Sweat water for a manikin arrives at one point and must be dosed to 15 body zones. Design the block that shares it out. Six a year.

It hangs on the rear of the spine plate by two M4 screws, 99 mm apart; take their line as zero height. The plate's hip blocks end 11 mm below it. Circuit boards begin 61 mm above it, and the valves need 26 mm of that above your part. Sideways there is 190 mm, the elbows not counted.

Each zone has a cartridge valve: M6 thread with an O-ring, body 10 mm across, reaching 12 mm into the block and closing on a seat below. Each also has an M3 barb, 4 mm of thread, for a 2 mm tube that leaves to the rear. Water comes and is purged through M10 × 1 elbows, one at each end.

Pressure is 2 bar. The block stays full of water for years, and particles would block the fine pores downstream.

Standing water and fine pores rule out anything that corrodes, so it is stainless 316. At six a year a length of bright flat bar, 25 × 35 mm, sawn, milled at both ends to 176 mm, drilled and tapped, needs no more than a jig. The elbows' O-rings seal on those ends, and a sawn face would leak. Burrs and chips from the crossing holes would end in the pores, so they are brushed out and the block is flushed before the valves go in.

The 10 mm valves stand in one row at a pitch of 11 mm, which leaves 1 mm between them. A 9 mm gallery runs the whole length under them, drilled from both ends, and the elbows screw straight into its mouths.

Under each valve a 5 mm chamber goes 12 mm deep. A 2 mm hole joins its floor to the gallery, and the 3.5 mm of steel between them is the valve's seat. A drill would leave a cone there, on which the valve can't close, so the floor is finished flat with a 5 mm end mill. The outlet meets the chamber from the rear face, above that floor, so water reaches the barb only when the valve lifts.

The M4 screws pass 5 mm above the lower edge, with 3.2 mm of metal left below the gallery. The top ends 30 mm above their line, which leaves 5 mm between valves and boards.

The model, in CadQuery:

```python
"""Manifold. Along x, valves on top, outlets toward -y, which is the rear; the spine plate is at y = 0.
z = 0 is the lower edge, 5 below the line of the screws."""

import cadquery as cq

SPINE_HALF = 88
MANIFOLD_W = 25
MANIFOLD_H = 35
MANIFOLD_SCREW_Y = 49.5
MANIFOLD_SCREW_Z = 5
VALVES, VALVE_PITCH, GALLERY_Z, GALLERY_D, OUTLET_Z, CHAMBER_DEPTH = 15, 11, 15, 9, 25.5, 12
VALVE_TAP, BARB_TAP, ELBOW_TAP = 7.5, 6, 8.5
VALVE_YS = [(k - (VALVES - 1) / 2) * VALVE_PITCH for k in range(VALVES)]

middle = -MANIFOLD_W / 2
right = cq.Workplane("YZ", origin=(SPINE_HALF, middle, GALLERY_Z))
left = cq.Workplane("ZY", origin=(-SPINE_HALF, middle, GALLERY_Z))
top = cq.Workplane("XY", origin=(0, middle, MANIFOLD_H))
rear = cq.Workplane("XZ", origin=(0, -MANIFOLD_W, 0))

block = (
    cq.Workplane("XY", origin=(0, -MANIFOLD_W, 0))
    .box(2 * SPINE_HALF, MANIFOLD_W, MANIFOLD_H, centered=(True, False, False))
    # gallery, tapped for an elbow at each end
    .copyWorkplane(right)
    .pushPoints([(0, 0)])
    .cboreHole(GALLERY_D, 10, ELBOW_TAP)
    .copyWorkplane(left)
    .pushPoints([(0, 0)])
    .hole(10, ELBOW_TAP)
    # valve seats, chambers and feeds from the gallery
    .copyWorkplane(top)
    .pushPoints([(x, 0) for x in VALVE_YS])
    .cboreHole(2, 6, VALVE_TAP, MANIFOLD_H - GALLERY_Z)
    .pushPoints([(x, 0) for x in VALVE_YS])
    .hole(5, CHAMBER_DEPTH)
    # outlets
    .copyWorkplane(rear)
    .pushPoints([(x, OUTLET_Z) for x in VALVE_YS])
    .cboreHole(2.5, 3, BARB_TAP, -middle)
    # screws
    .pushPoints([(side * MANIFOLD_SCREW_Y, MANIFOLD_SCREW_Z) for side in (1, -1)])
    .hole(4.5)
)

result = block
```
